Two bearing eyes on the bell crank of a palletizing arm are open at their outer ends and need covers.

- The eye: a Ø42 H7 bore in ductile iron, in a flat face of about Ø69.
- Inside, a Ø32 lock nut ends 4.25 mm below that face. Its tab washer, Ø36, lies deeper, and the space next to the bore's wall is free down to 12 mm.
- The nut turns a little against the eye as the arm moves and must never touch the cover.
- Keep grease in, and cardboard dust and splashes out.
- Fitters take the cover off to repack the bearings, with a screwdriver or a small lever, and put it back.
- No load beyond handling.
- Quantity: 600 a year.

The cover carries no load, so a thin bead of oil-resistant silicone sealant can hold it, and the eye needs no threads. I turn it from 6061 bar, with a spigot 7 long and Ø41.95, which slides into the bore's 42. A short taper at its end starts it straight, and the bead, round the spigot's root, also seals.

The spigot would run into the nut if it were solid, because it reaches 7 below the face and the nut ends at 4.25. So it is hollowed to Ø38, which leaves 3 all round the nut. The hollow stops 2 below the face, 2.25 clear of the nut's end.

The rim is Ø58 and hides the bore's edge. Only its inner part, up to Ø48, rests on the eye. Outside that it stands 1.2 off, and a screwdriver gets under it anywhere. Black paint finishes it, but the spigot stays bare, because paint would take up its play of 0.05.

A press fit would need no sealant, but the cover couldn't be levered off. With 0.09 of interference it takes about 2 kN to move, even greased. A blade at one side must give about half of that, and the rim, 1.8 thick, bends at about 0.7 kN. The sealant lets go sooner. Even if it spreads under the rim from Ø42 to Ø48 and 1 down the spigot, it covers only about 560 mm². At 2 N/mm² that holds 1.1 kN, so the blade needs about 0.55 kN at most. Each time the cover comes off, the fitters wipe the old sealant and the grease from the spigot and the eye's mouth, and lay a new bead.

CAD program (FreeCAD, mm):

```python
"""Crank cap."""

import FreeCAD as App
import Part
from FreeCAD import Vector

LEAD = 0.6
ROD_BEARING = (25, 42, 12)


def turned(profile):
    """A body of revolution about Z, from (diameter, z) corners."""
    points = [Vector(d / 2, 0, z) for d, z in profile]
    face = Part.Face(Part.makePolygon(points + points[:1]))
    return face.revolve(Vector(0, 0, 0), Vector(0, 0, 1), 360)


ROD_CAP_D, ROD_CAP_T, ROD_CAP_SPIGOT, ROD_CAP_FIT = 58, 3, 7, ROD_BEARING[1] - 0.05  # the spigot slides in unpainted, and a bead of sealant holds it
PRY_GAP = (48, 1.2)  # the rim stands off the eye, so that the cap can be levered out to repack the bearings
ROD_CAP_INNER = [(ROD_CAP_FIT - 1.2, -ROD_CAP_SPIGOT), (ROD_CAP_FIT, LEAD - ROD_CAP_SPIGOT), (ROD_CAP_FIT, 0), (PRY_GAP[0], 0), PRY_GAP, (ROD_CAP_D, PRY_GAP[1])]
ROD_CAP_OUTER = [(ROD_CAP_D, ROD_CAP_T - LEAD), (ROD_CAP_D - 1.2, ROD_CAP_T)]
ROD_CAP_HOLLOW = Part.makeCylinder(38 / 2, ROD_CAP_SPIGOT - 2, Vector(0, 0, -ROD_CAP_SPIGOT))

piece = turned([(0, -ROD_CAP_SPIGOT), *ROD_CAP_INNER, *ROD_CAP_OUTER, (0, ROD_CAP_T)])
piece = piece.cut(ROD_CAP_HOLLOW)

result = piece
Part.show(result)
```
